- The base of a running robot's head. 30 a year.
- Datum: neck axis; x sideways, y back. All (x, y) in mm.
- Below: neck post, four M4 on 29 mm at 45°; neck cover, 2.9 mm screws from above at (±32, 0); four posts, 10 mm across with M4 threads, at (±51, -16) and (±51, 124).
- A radio of 0.23 kg hangs underneath, 100 mm wide from y = 42 to 117, on M4 screws at (±32, 86).
- On top lies a lidar's 4 mm mounting plate, held by M3 x 10 screws from above at (±52.5, -50) and (±52.5, 24). Under it stand screw heads: 7 mm across and 4 mm high on an 84 mm circle at 0°, 90°, 180° and 270°; 5.5 mm across and 2.4 mm high on 121 mm at 45°.
- The lidar's 6 mm cable comes down into the radio at (0, 109).
- Landings shake all this with 3 g.

Everything in the head meets on one plate, so flatness and hole positions matter more than strength. It is 6061, milled from plate in two set-ups: 112 x 186 mm and 6 mm thick.

The lidar's mounting plate must lie flat on it, so every screw head between them needs a home. The 7 mm heads drop into 8.5 mm holes and the small ones into pockets 3 mm deep. The neck's and posts' own screws sink by 4 mm.

The rear overhangs the neck by more than 100 mm and carries the radio. Two ribs, 5 mm wide and 7 mm deep, run along its edges, 1 mm outside the radio. They make that part about 2.5 times as stiff as the bare plate.

Blocks of the same depth sit under the front corners. The M3 x 10 screws of the lidar's plate reach 6 mm down, so the platform's own thickness is enough for their threads. A low rib crosses the top at the rear edge.

CAD program (build123d, mm):

```python
"""Head platform. Here the neck axis stands at y = -6, so y is 6 less than in the brief; the plate's underside lies at z = 434."""

import math
from build123d import *

NECK_Y = -6
CLEAR = {2: 2.2, 2.5: 2.9, 3: 3.4, 4: 4.5, 5: 5.5}
HEAD = {2: 3.8, 2.5: 4.5, 3: 5.5, 4: 7, 5: 8.5}  # ISO 4762
FOUR = (45, 135, 225, 315)


def around(d, angles, at=(0, 0), clock=0):
    return [(at[0] + d / 2 * math.cos(math.radians(a + clock)), at[1] + d / 2 * math.sin(math.radians(a + clock))) for a in angles]


def paired(spots):
    """The spots and their mirror images."""
    return [(s * u, v) for u, v in spots for s in (1, -1)]


PLATFORM_Z = (434, 440)
PLATFORM_Y = (-61, 125)
PLATFORM_HALF = 56
NECK_AT = (0, NECK_Y)
NECK_TOP_SCREWS = around(29, FOUR, NECK_AT)
COLLAR_SCREWS = around(64, (0, 180), NECK_AT)
LIDAR_SCREWS, CAGE_SCREWS = around(84, (0, 90, 180, 270), NECK_AT), around(121, FOUR, NECK_AT)
LIDAR_PLATE_SCREWS = paired([(52.5, NECK_Y - 50), (52.5, NECK_Y + 24)])
HEAD_POSTS = paired([(51, -22), (51, 118)])
RADIO_SCREWS = paired([(32, 80)])
LIDAR_PORT = (0, 103)
CUT = Mode.SUBTRACT


def point(axis, w, u, v):
    """The point at w along an axis and (u, v) across it: (y, z) across x, (x, z) across y, (x, y) across z."""
    return Vector({"x": (w, u, v), "y": (u, w, v), "z": (u, v, w)}[axis])


def across(axis, w):
    return {"x": Plane.YZ.offset(w), "y": Plane.XZ.offset(-w), "z": Plane.XY.offset(w)}[axis]


def discs(d, *spots):
    with BuildSketch() as sketch:
        with Locations(*(spots or [(0, 0)])):
            Circle(d / 2)
    return sketch.sketch


def panel(u0, u1, v0, v1, r=0):
    with BuildSketch() as sketch:
        with Locations(((u0 + u1) / 2, (v0 + v1) / 2)):
            RectangleRounded(abs(u1 - u0), abs(v1 - v0), r) if r else Rectangle(abs(u1 - u0), abs(v1 - v0))
    return sketch.sketch


def pad(sketch, axis, a, b, mode=Mode.ADD):
    """Extrudes a sketch along an axis from a to b."""
    faces = [face.moved(across(axis, min(a, b)).location) for face in sketch.faces()]
    return extrude(faces, abs(b - a), dir=point(axis, 1, 0, 0), mode=mode, clean=mode != Mode.PRIVATE)


def holes(d, spots, axis, a, b):
    pad(discs(d, *spots), axis, a, b, CUT)


with BuildPart() as part:
    pad(panel(-PLATFORM_HALF, PLATFORM_HALF, *PLATFORM_Y, 4), "z", *PLATFORM_Z)
    for s in (1, -1):
        pad(panel(s * 46, s * PLATFORM_HALF, PLATFORM_Y[0], -34, 4), "z", PLATFORM_Z[0] - 7, PLATFORM_Z[0])
        pad(panel(s * 51, s * PLATFORM_HALF, 22, 110, 2), "z", PLATFORM_Z[0] - 7, PLATFORM_Z[0])
    pad(panel(-46, 46, PLATFORM_Y[1] - 15, PLATFORM_Y[1], 2), "z", PLATFORM_Z[1], PLATFORM_Z[1] + 3)  # cross rib
    holes(CLEAR[4], NECK_TOP_SCREWS + HEAD_POSTS + RADIO_SCREWS, "z", *PLATFORM_Z)
    holes(HEAD[4] + 0.6, NECK_TOP_SCREWS + HEAD_POSTS, "z", PLATFORM_Z[1] - 4, PLATFORM_Z[1])
    holes(CLEAR[3], COLLAR_SCREWS, "z", *PLATFORM_Z)
    holes(HEAD[3] + 0.6, COLLAR_SCREWS + CAGE_SCREWS, "z", PLATFORM_Z[1] - 3, PLATFORM_Z[1])
    holes(8.5, LIDAR_SCREWS + [LIDAR_PORT], "z", *PLATFORM_Z)
    holes(3, LIDAR_PLATE_SCREWS, "z", PLATFORM_Z[0] - 7, PLATFORM_Z[1])

result = part.part
```
